- Carries the pivot of a sprung wheel arm under a robot's floor plate. 400 a year, for left and right.
- Datum: pivot axis at the arm's middle; x outboard, y forward, z up.
- Floor plate: underside at z = 42.95, 4.76 thick, with 5.5 mm holes at x = −22.05 and 19.95, y = ±10.
- Arm: 30 wide over its bush flanges, 12 mm radius round the pivot. It rises to the rear at 30 degrees and swings up to 35.4.
- Pin: bought shoulder screw, 10 × 40, with M8 thread 13 long, entered from outboard.
- Loads at the tyre's contact, 110 behind, 44 outboard and 32 below: 100 N along travel, 65 N sideways.
- A castor sweeps a 56 mm radius about x = 28, y = 74.
- Stay 15 mm off the floor, which is at z = −32.
- Wet floors and cleaning agents.

The arm needs support on both sides, so this is a fork, milled from 6061-T6 bar. At 400 a year that needs no tooling. The slot is 30.2 wide, which leaves the bush flanges 0.2 mm of play.

The inboard ear is 14 thick, to hold the screw's 13 mm of M8 thread. The outboard ear is 9.4, and that makes the screw seat on its shoulder with 0.4 mm left under the head, so tightening never pinches the arm.

The web is 16 thick. At full upward swing the arm still passes 1.6 mm below it at the block's rear edge. A length of 30 keeps about 3 mm from the castor's sweep. The lower end stops 12 below the axis, 20 mm off the floor.

Four M5 threads, 9 deep, lie in line with the ears, where the metal is deepest. The block is symmetrical front to rear, so turned half round it serves the other side.

The model, in build123d:

```python
"""Pivot block, drawn upside down: from the pivot axis, x points outboard, y to the rear and z down, so the face that meets the floor plate is at the bottom."""

import math
from build123d import *

SHELL_Z = 75
WHEEL_D = 140
ARM_L = 114
ARM_DROP = 22
ARM_BOSS = 12
ARM_TILT = 30  # the pivot lies 32 high and 110 ahead of the tyre, so that thrust changes the tyre's load by only 0.29 of itself
ARM_COS, ARM_SIN = math.cos(math.radians(ARM_TILT)), math.sin(math.radians(ARM_TILT))
PIVOT_Z = WHEEL_D / 2 - ARM_L * ARM_SIN + ARM_DROP * ARM_COS
PIVOT_D = 10
FORK_GAP, PIVOT_L, PIVOT_EAR, PIVOT_BLOCK_L, PIVOT_WEB = 30.2, 40, 14, 30, 16
PIVOT_HOLES, PIVOT_TAP = (42, 20), 9
PIVOT_SHY = 0.4  # the screw seats on its shoulder, so that its head never pinches the fork
UP, DOWN = (Align.CENTER, Align.CENTER, Align.MIN), (Align.CENTER, Align.CENTER, Align.MAX)


def grid(dx, dy, x=0, y=0):
    return [(x + i * dx / 2, y + j * dy / 2) for j in (-1, 1) for i in (-1, 1)]


PIVOT_OFFSET = (FORK_GAP / 2 + PIVOT_EAR - (PIVOT_L - FORK_GAP / 2)) / 2
PIVOT_IN, PIVOT_OUT, PIVOT_BASE = -FORK_GAP / 2 - PIVOT_EAR, PIVOT_L - PIVOT_SHY - FORK_GAP / 2, PIVOT_Z - SHELL_Z

with BuildPart() as part:
    with BuildSketch(Plane.XY.offset(PIVOT_BASE)):
        with Locations(((PIVOT_IN + PIVOT_OUT) / 2, 0)):
            RectangleRounded(PIVOT_OUT - PIVOT_IN, PIVOT_BLOCK_L, 2)
    extrude(amount=ARM_BOSS - PIVOT_BASE)
    with Locations((0, 0, PIVOT_BASE + PIVOT_WEB)):
        Box(FORK_GAP, PIVOT_BLOCK_L, PIVOT_L, align=UP, mode=Mode.SUBTRACT)
    with Locations(Plane.YZ):
        Cylinder(PIVOT_D / 2, PIVOT_OUT, align=UP, mode=Mode.SUBTRACT)
        Cylinder(4, -PIVOT_IN, align=DOWN, mode=Mode.SUBTRACT)  # M8
    with Locations(*[(x, y, PIVOT_BASE) for x, y in grid(*PIVOT_HOLES, -PIVOT_OFFSET / 2)]):
        Cylinder(2.5, PIVOT_TAP, align=UP, mode=Mode.SUBTRACT)  # M5
        Cylinder(2.1, PIVOT_TAP + 2.5, align=UP, mode=Mode.SUBTRACT)

result = part.part
```
